Rain runs down the flat, upright steel side of an outdoor breaker's cover, where a small terminal box is fixed. The box has a removable hood, 152 mm wide and standing 71 mm out from the cover, which is pushed up from below until its top edge meets this roof, and drops at least 10 mm to come off. The roof must keep running and driven rain out of that upper joint without a gasket, and must be tight against the cover. 3,000 are needed a year.

Without a gasket, the joint has to lie behind an edge from which water falls off. So the roof overhangs the hood on three sides and turns down by 9 there. The hood slides up behind these drip edges and comes out again once it has dropped 10.

The side edges leave 1.5 to the hood and the front one 3, enough for paint and an uneven fold. The fourth side is plain and is seal-welded to the cover across its whole width, so water running down the wall can't get behind it.

It is 1.5 mm DC01, laser-cut and folded three times, then powder-coated with the cover. The front flap is narrower than the roof, 149, so the folds don't meet at the corners and need no welding there. That leaves the corners open: the joint is rainproof, not hose-proof.

The model, in build123d:

```python
"""Side box roof. Seal-welded to the cover over its whole width; the hood is pushed up behind its three drip edges."""

from build123d import *

LEFT = (-1, 0, 0)
COVER_W = 400
SIDE_BOX_X, SIDE_BOX_Y, SIDE_BOX_Z, SIDE_BOX_T, DRIP_EDGE = -271, (-394, -242), (173, 361), 1.5, 9
SIDE_BOX = (SIDE_BOX_Y[1] - SIDE_BOX_Y[0], SIDE_BOX_Z[1] - SIDE_BOX_Z[0], -SIDE_BOX_X - COVER_W / 2)  # wide, high, deep


def bent(points, t, plane, radius=None):
    """The section of bent sheet, from its middle line; the inside radius is the thickness unless given."""
    with BuildSketch(plane, mode=Mode.PRIVATE) as section:
        with BuildLine():
            FilletPolyline(*points, radius=(radius or t) + t / 2)
        trace(line_width=t)
    return section.sketch


(wide, _, deep), t = SIDE_BOX, SIDE_BOX_T / 2
edge, nose = wide / 2 + 3 * t, -deep - 5 * t
with BuildPart() as roof:
    extrude(bent([(-edge, -DRIP_EDGE), (-edge, t), (edge, t), (edge, -DRIP_EDGE)], SIDE_BOX_T, Plane.YZ), deep, dir=LEFT)
    extrude(bent([(0, t), (nose, t), (nose, -DRIP_EDGE)], SIDE_BOX_T, Plane.XZ), wide / 2 - SIDE_BOX_T, both=True)

result = roof.part
```
